Two upright members, one on each side, take the lift's load in a 1.5 t carrier out to the roofs of the wheel bays; 80 are needed a year, and one shape should fit both sides. Measured along from the carrier's middle and up from the ground (mm), the floor's top is at 35, cross walls begin at ±341, the bay roofs lie at 300 from there to the end walls at ±667, the decks lie at 400, and the wheels carry the roofs at ±495. Four cross beams meet each member at ±207 and ±324, between heights 205 and 243, with up to 3 kN each; a battery 260 wide must slide out through the middle at heights 58 to 238, fitters reach control gear there up to 350, 36 mm cable holes are needed at ±385, height 352, and ±493, height 335, and sensors need the space above 322 beyond ±558.

The load has to get from beams low in the middle to roofs high at the ends, so the plate is deep between the cross walls, from 35 to 400, and continues as arms that lie on the roofs. I laser-cut it from 5 mm S355 and weld it in.

The weakest place is at the cross wall, where the depth drops to 100 mm. Two beams give 6 kN at the wheel, 154 mm away: 924 N m over 5 × 100²/6 is 111 MPa, even without help from the roof.

The middle can be opened generously. A window 340 × 295 passes the battery with 3 mm under it and leaves a hand's access to the control gear. Two openings of 110 × 100 lie below the beams. Toward the ends the arms slope down to 322, under the sensors. The outline is symmetrical end to end, so the same plate serves left and right.

The part in OpenSCAD (millimetres):

```openscad
// Side member. Deep between the bulkheads; its arms lie on the shelves and fall away under the corner sensors. Drawn flat: x runs along the carrier from its middle, y up from the ground.

$fn = 96;

BODY_L = 1340;
// the body's lower and upper edge above the ground
SKIRT = 30;
RIM = 400;
SHELL_T = 3;
HALF_L = BODY_L / 2;
INNER_L = HALF_L - SHELL_T;
NOTCH = 112;
LIDAR_FOOT = 322;
STOP_Y = 493;
STOP_Z = 335;
PLATE_T = 5;
SHELF_TOP = 300;
FLOOR_TOP = SKIRT + PLATE_T;
BULKHEAD_Y = 341;
WINDOW_L = 340;
WINDOW_LOW = 55;
WINDOW_HIGH = 350;
HAND_HOLE_AT = [255, 110];
HAND_HOLE = [110, 100];
WAY_D = 36;
MEMBER_WAYS = [[385, 352], [STOP_Y, STOP_Z]];

// Round holes
module holes(points, d) {
    for (p = points)
        translate(p)
            circle(d = d);
}

// A rounded opening
module window(at, width, height, radius) {
    translate(at)
        offset(r = radius)
            square([width - 2 * radius, height - 2 * radius], center = true);
}

drop = HALF_L - NOTCH;
half = [
    [BULKHEAD_Y, FLOOR_TOP],
    [BULKHEAD_Y, SHELF_TOP],
    [INNER_L, SHELF_TOP],
    [INNER_L, LIDAR_FOOT],
    [drop - 4, LIDAR_FOOT],
    [drop - 30, RIM]
];

module member() {
    linear_extrude(height = PLATE_T)
        difference() {
            polygon(concat(half, [for (i = [len(half) - 1 : -1 : 0]) [-half[i][0], half[i][1]]]));
            window([0, (WINDOW_LOW + WINDOW_HIGH) / 2], WINDOW_L, WINDOW_HIGH - WINDOW_LOW, 30);
            for (end = [-1, 1])
                window([end * HAND_HOLE_AT[0], HAND_HOLE_AT[1]], HAND_HOLE[0], HAND_HOLE[1], 30);
            holes([for (p = MEMBER_WAYS, end = [-1, 1]) [end * p[0], p[1]]], WAY_D);
        }
}

member();
```
